- Pivot of one lever and axle of two rollers in a gripper.
- Datum: the pin's middle; distances run along its axis.
- Walls: 3 mm through holes from 8.5 to 14 mm on each side. Nothing may stand proud of the outer faces.
- Lever: 3 mm bore, 10.9 mm wide, centred; 169 N.
- Rollers: 3 mm bores, centred at ±6.96 mm; up to 306 N each, in opposite directions.
- M2.5 set screws with flat points press on the pin from one side at ±11.25 mm. It must still push out for service.
- At fitting, roller bores lie 0.4 mm and the lever's bore 0.6 mm off the axis. Their mouths are chamfered 0.3 and 0.5 mm.
- Quantity: 2,000 a year.

Lever and rollers turn directly on the pin, so it needs a hard, smooth surface: 100Cr6, turned, hardened and ground centreless to 2.97 mm.

As a simple beam over the 17 mm gap, the lever's load gives 169 × 17/4 / 2.57 = 279 MPa, and the rollers add at most about 150. That is far below what the hardened steel bears.

Two necks, 2.6 mm across and 2.5 mm long, take the set screws. They hold the pin endways, and any burr stays below the running diameter, so the pin can still be pushed out. Both necks lie inside the walls, away from the bending span.

One end has a 0.6 mm nose. With the chamfers it meets, it catches bores 0.9 mm off line at the rollers and 1.1 mm at the lever. At 27.8 mm long, the pin ends 0.1 mm below each face.

CAD program (OpenSCAD, mm):

```openscad
// Hinge pin.

$fn = 96;

BODY_W = 28;
CHANNEL_W = 17;
MOUTH = 0.3;  // chamfer of the upper end, which goes in last
HINGE_HOLE_D = 3;
HINGE_PIN_D = HINGE_HOLE_D - 0.03;
HINGE_PIN_L = BODY_W - 0.2;
NECK_D = 2.6;
NECK_L = 2.5;
HINGE_NOSE = 0.6;  // lead-in at the lower end, which goes in first
SET_Y = (BODY_W + CHANNEL_W) / 4;

module blank() {
    r = HINGE_PIN_D / 2;
    h = HINGE_PIN_L / 2;
    rotate_extrude()
        polygon([
            [0, -h],
            [r - HINGE_NOSE, -h],
            [r, -h + HINGE_NOSE],
            [r, h - MOUTH],
            [r - MOUTH, h],
            [0, h]
        ]);
}

module neck() {
    translate([0, 0, -NECK_L / 2])
        linear_extrude(NECK_L)
            difference() {
                circle(HINGE_PIN_D);
                circle(NECK_D / 2);
            }
}

difference() {
    blank();

    // Necks for the set screws
    for (z = [-SET_Y, SET_Y])
        translate([0, 0, z])
            neck();
}
```
